A racing quadcopter's camera has to tilt from level to 15 degrees up. You design the piece that grips it. All sizes are from the pivot axis.

The camera's lens front is 17 mm ahead and its lens axis 5.2 mm above. Behind the front come a 10 mm barrel, 5 mm long, a neck 8 mm in diameter and 3 mm long, a 10 mm square base 2.5 mm deep, then boards 16.83 mm wide. Its lowest edge is 2.8 mm below the pivot. It should go in from above without tools and stay in when someone tilts it by the lens.

The frame plate, 4 mm below the pivot, is the level stop. Two 2.2 mm pillars, 13.2 mm ahead, 8.4 mm to each side and ending 2.9 mm above, are the upper stop.

Supports: ears 21.6 mm apart, and open saddles of 1.9 mm radius, 7.3 mm to each side. Our pivot screw has a 2.4 mm shoulder and 6 mm of 1.7 mm tapping thread. 10,000 a year.

Snap fits mean flexible plastic, so the cradle is moulded in ABS. The camera has two good places to hold: its neck and its square base.

A clip with a 7.8 mm bore squeezes the 8 mm neck through a 7.3 mm mouth. Pulling on the lens could still lift the camera out, so two latches hook 0.7 mm over the base. They are about 12.5 mm long and 1.74 mm thick at the root, so snapping past strains them by 1.5 x 1.74 x 0.7 / 12.5² = 1.2 %, which ABS bears. Openings in the floor let the mould form the barbs' undersides without slides.

Trunnions of 3.6 mm lie in the saddles with 0.1 mm of play and take the screws in 1.35 mm pilots. The cradle is 21.4 mm wide between the ears.

The 1.2 mm floor rests on the plate when level. Two side rails run forward, and their tips are cut to lie flat under the pillars at 15 degrees.

CAD program (CadQuery, mm):

```python
"""Camera cradle."""

import math
import cadquery as cq

SIDES = (-1, 1)
DRAFT, LEAST_DRAFT = 1, 0.7
PILOT_D = 1.35
BOSS_D = 3.6
FRAME_Z, FRAME_T = 14.9, 1.6
DECK_Z = FRAME_Z + FRAME_T
PILLAR_AT = (-28.5, 8.4)
PILLAR_Z = 23.4
PIVOT_X, PIVOT_Z, TILT = -15.3, 20.5, 15
LENS_Z = 5.2
NECK_D = 8
LENS_BASE = 10
CRADLE_FLOOR, CRADLE_FRONT, CRADLE_REAR = 1.2, -15.2, -2.2
CRADLE_Z = DECK_Z - PIVOT_Z
CRADLE_W = 21.4
RAIL_T = 2
RAIL_H = (3.2, 5)
TRUNNION_IN = 3.5
CLIP_X, CLIP_T, CLIP_WALL, CLIP_GRIP, CLIP_MOUTH, CLIP_RISE = -10.5, 2.7, 1.2, 0.2, 7.3, 2.4
CLIP_STEM_W, CLIP_BEAM_X, CLIP_BEAM_H = 5.6, -12.5, 0.6  # the beam carries clip and latches
LATCH_X, LATCH_W, LATCH_T, LATCH_REACH, LATCH_RISE, LATCH_PLAY = -7.7, 2.1, 1.7, 0.7, 1.7, 0.1  # over the lens's square base
LATCH_Z, LATCH_WINDOW_W = LENS_Z + LENS_BASE / 2 + LATCH_PLAY, 3
CAMERA = cq.Location((PIVOT_X, 0, PIVOT_Z), (0, TILT, 0))


def latch_window(side):
    """The room under one latch's barb, open through the cradle's floor."""
    lean = (LATCH_Z - CRADLE_Z) * math.tan(math.radians(LEAST_DRAFT))
    y = side * (LENS_BASE / 2 + LATCH_PLAY + lean - LATCH_WINDOW_W / 2)
    return (
        cq.Workplane("XY", origin=(LATCH_X, y, CRADLE_Z))
        .rect(LATCH_W + 0.3, LATCH_WINDOW_W)
        .extrude(LATCH_Z - CRADLE_Z, taper=LEAST_DRAFT)
    )


floor_top, half = CRADLE_Z + CRADLE_FLOOR, CRADLE_W / 2
# The rails' tips lie flat under the pillars when the cradle is tilted up.
tip = [
    (CAMERA.inverse * cq.Location((x, 0, PILLAR_Z))).toTuple()[0]
    for x in (PILLAR_AT[0] - 1.4, PILLAR_AT[0] + 1.6)
]
cradle = cq.Workplane("XY", origin=(CLIP_BEAM_X, 0, CRADLE_Z)).box(
    CRADLE_REAR - CLIP_BEAM_X, CRADLE_W - 1, CRADLE_FLOOR, centered=(False, True, False)
)
beam_end = LATCH_X + LATCH_W / 2 + 0.05
beam = (
    cq.Workplane("XY", origin=((CLIP_BEAM_X + beam_end) / 2, 0, floor_top))
    .rect(beam_end - CLIP_BEAM_X, CRADLE_W - 1)
    .extrude(CLIP_BEAM_H, taper=DRAFT)
)
cradle = cradle.union(beam)

# Rails
rail_room = (
    cq.Workplane("XY", origin=(0, 0, CRADLE_Z))
    .pushPoints([(-8, side * (half - RAIL_T / 2 - 0.1)) for side in SIDES])
    .rect(20, RAIL_T)
    .extrude(8, taper=DRAFT)
)
rails = (
    cq.Workplane("XZ", origin=(0, half, 0))
    .polyline([
        (CRADLE_FRONT, CRADLE_Z), (CRADLE_REAR, CRADLE_Z), (CRADLE_REAR + 0.1, 0), (CRADLE_REAR, 1.2),
        (-5, CRADLE_Z + RAIL_H[1]), (-9.5, CRADLE_Z + RAIL_H[0]),
        (tip[1][0], tip[1][2]), (tip[0][0], tip[0][2]),
    ])
    .close()
    .extrude(CRADLE_W)
    .intersect(rail_room)
)
cradle = cradle.union(rails)

# Trunnions for the pivot screws
for side in SIDES:
    outside = cq.Workplane("XZ", origin=(0, -side * half, 0))
    boss = outside.circle(BOSS_D / 2).extrude(side * (TRUNNION_IN - half))
    web = (
        cq.Workplane("XZ", origin=(-1.5, -side * (half - 0.3), 0))
        .rect(3, 2.4)
        .extrude(-side * (RAIL_T - 0.4))
    )
    pilot = (
        cq.Workplane("XZ", origin=(0, -side * half, 0))
        .circle(PILOT_D / 2)
        .extrude(side * (TRUNNION_IN - half))
    )
    cradle = cradle.union(boss).union(web).cut(pilot)

# Latches, whose square barbs keep the camera down when it is tilted by its lens
inner, tip_y = LENS_BASE / 2 + LATCH_PLAY, LENS_BASE / 2 - LATCH_REACH
for side in SIDES:
    profile = (
        cq.Workplane("YZ")
        .polyline([
            (side * y, z)
            for y, z in (
                (inner, floor_top), (half, floor_top), (half, LATCH_Z + LATCH_RISE),
                (inner + 0.1, LATCH_Z + LATCH_RISE), (tip_y, LATCH_Z + 0.3), (tip_y, LATCH_Z), (inner, LATCH_Z),
            )
        ])
        .close()
        .extrude(CRADLE_FRONT)
    )
    latch = (
        cq.Workplane("XY", origin=(LATCH_X, side * (inner + (LATCH_T + 0.2 - 2) / 2), floor_top))
        .rect(LATCH_W, LATCH_T + 0.2 + 2)
        .extrude(LATCH_Z + LATCH_RISE - floor_top, taper=LEAST_DRAFT)
        .intersect(profile)
    )
    cradle = cradle.union(latch).cut(latch_window(side))

# Clip that snaps round the lens's neck and squeezes it
bore, middle, top = (NECK_D - CLIP_GRIP) / 2, LENS_Z - CLIP_GRIP / 2, LENS_Z + CLIP_RISE
throat = middle + math.sqrt(bore ** 2 - (CLIP_MOUTH / 2) ** 2)
clip = (
    cq.Workplane("YZ", origin=(CLIP_X - CLIP_T / 2, 0, 0))
    .moveTo(0, middle)
    .circle(bore + CLIP_WALL)
    .extrude(CLIP_T)
    .moveTo(0, (middle + floor_top) / 2)
    .rect(CLIP_STEM_W, middle - floor_top)
    .extrude(CLIP_T)
    .edges("|X")
    .filter(lambda e: floor_top + 1 < e.Center().z < middle - 1)
    .fillet(1)
    .moveTo(0, middle)
    .circle(bore)
    .cutBlind(CLIP_T)
    .polyline([
        (-CLIP_MOUTH / 2, throat), (CLIP_MOUTH / 2, throat), (NECK_D / 2 + 0.1, top), (NECK_D, top),
        (NECK_D, top + bore), (-NECK_D, top + bore), (-NECK_D, top), (-NECK_D / 2 - 0.1, top),
    ])
    .close()
    .cutBlind(CLIP_T)
)

result = cradle.union(clip)
```
